A compression spring pushes two swinging levers apart. Each of its ends needs a seat that keeps it in place; 40 a year.
1. The spring is 14 mm outside, of 1.4 mm wire, and pushes with 28 to 46 N.
2. The levers' facing edges are 8 mm wide, and 39 mm apart at rest. The spring should then be 36 mm long.
3. Each edge has an M3 thread, 7 mm deep, on the spring's axis.
4. The levers turn toward each other by up to 8° each about pivots 40 mm above the spring. The seats tilt with them and come about 11 mm nearer. The spring must not rub or jump off.
5. Side plates end 10 mm above the spring's axis.
6. Indoors, not greased.

The levers' edges are narrower than the spring, so each end needs a flange of its own. It is 14 mm across, like the spring, and 1.5 mm thick; two of them turn the 39 mm into the 36 asked for.

A nose inside the coils stops the spring from jumping off. The coils are 11.2 mm inside, and a root of 10.8 mm centres them. As a seat tilts by 8°, the end of a 9 mm nose moves 9 x sin 8° = 1.25 mm sideways within the coils. A straight nose would rub, so it tapers to 8.4 mm, which leaves 1.4 mm.

With both levers fully in, the screw heads on the two noses are still about 3.5 mm apart.

A 3.4 mm hole takes one M3 screw through the nose into the lever. Brass turns fast, doesn't rust and is kind to the spring. The piece is drilled, turned and parted off in one go.

The model, in build123d:

```python
"""Spring spigot. Its nose tapers, so that the spring clears it as the arm swings."""

from build123d import *

ABOVE = (Align.CENTER, Align.CENTER, Align.MIN)
CLEAR = {2: 2.4, 3: 3.4, 4: 4.5, 5: 5.5, 8: 9, 10: 10.5}
SPRING_D = 14
SPIGOT_ROOT_D, SPIGOT_TIP_D, SPIGOT_L, SPIGOT_FLANGE = 10.8, 8.4, 9, 1.5


def rod(d, z0, z1, at=(0, 0), mode=Mode.ADD):
    with Locations((*at, z0)):
        Cylinder(d / 2, z1 - z0, align=ABOVE, mode=mode)


def bore(d, z0, z1, at=(0, 0)):
    rod(d, z0, z1, at, Mode.SUBTRACT)


with BuildPart() as spigot:
    rod(SPRING_D, -SPIGOT_FLANGE, 0)
    Cone(SPIGOT_ROOT_D / 2, SPIGOT_TIP_D / 2, SPIGOT_L, align=ABOVE)
    bore(CLEAR[3], -SPIGOT_FLANGE, SPIGOT_L)

result = spigot.part
```
